A counterweight moves up and down in a cabinet that also holds glass bottles and electrics. It must be fenced in over its whole travel, also if its rope breaks.

- Weight: a round steel bar, 90 mm in diameter and 137 high, 6.85 kg, hanging on a rope on the vertical datum axis.
- Its lower end moves between 21 and 541 mm above the cabinet floor.
- A frame beam's underside is 696.5 mm above the floor. The guide is held at floor and beam by lugs welded to its outside.
- The nearest neighbour, a flat plate, is 56.5 mm from the axis.
- The weight shouldn't rub when the machine stands level.
- It has to survive knocks from bottles and bins. 80 a year.

A round weight on a single rope can swing and turn any way, so a round tube fences it best and needs no alignment about its axis. Stock tube of 100 mm with a 2 mm wall leaves a 96 mm bore: 3 mm of air all round the weight, and 6.5 mm to the plate outside.

It is 694.5 mm long, 2 mm less than the height from floor to beam. At the full 696.5 mm it would have no play, and the powder coat on its ends, or a welded frame that is 1 mm low, would keep it from going in. The upper lug would take up that play again if it stood against the beam, so the lug's designer is asked to set it 2 mm lower, flush with the rim. Washers fill the gap between lug and beam; the M4x10 screw is long enough for lug, washers and the beam's wall, 3 + 2 + 4 = 9 mm. At the top of its travel the weight reaches 541 + 137 = 678 mm, 16.5 mm below the rim, so it never leaves the tube, and a dropped weight lands on the floor inside it.

The tube only steers and shields, so 2 mm of mild steel is enough, and it welds easily to its lugs. It is sawn square at both ends and powder coated. The wall has no openings for fingers or hoses to get into.

The part in CadQuery (millimetres):

```python
"""Weight guide, about the weight's axis. z counts from the ground, 114 mm below the cabinet floor."""

import cadquery as cq

Z_DECK, SKIN, PLATE = 900, 1.5, 8  # stainless skin on an aluminium plate
Z_PLATE = Z_DECK - SKIN - PLATE
TUBE = 40
BEAM = 80
CASTOR_H = 60
BOSS_H = 12
Z_FRAME = CASTOR_H + BOSS_H
Z_FLOOR, Z_BEAM = Z_FRAME + TUBE, Z_PLATE - BEAM
FLOOR_T = 2
Z_SHELF = Z_FLOOR + FLOOR_T
GUIDE_D = 100
PIPE_WALL = 2
END_PLAY = 2  # below the beam, for the powder coat and a frame that is welded low

d = GUIDE_D
z0 = Z_SHELF
z1 = Z_BEAM - END_PLAY

result = (
    cq.Workplane("XY", origin=(0, 0, z0))
    .circle(d / 2)
    .circle(d / 2 - PIPE_WALL)
    .extrude(z1 - z0)
)
```
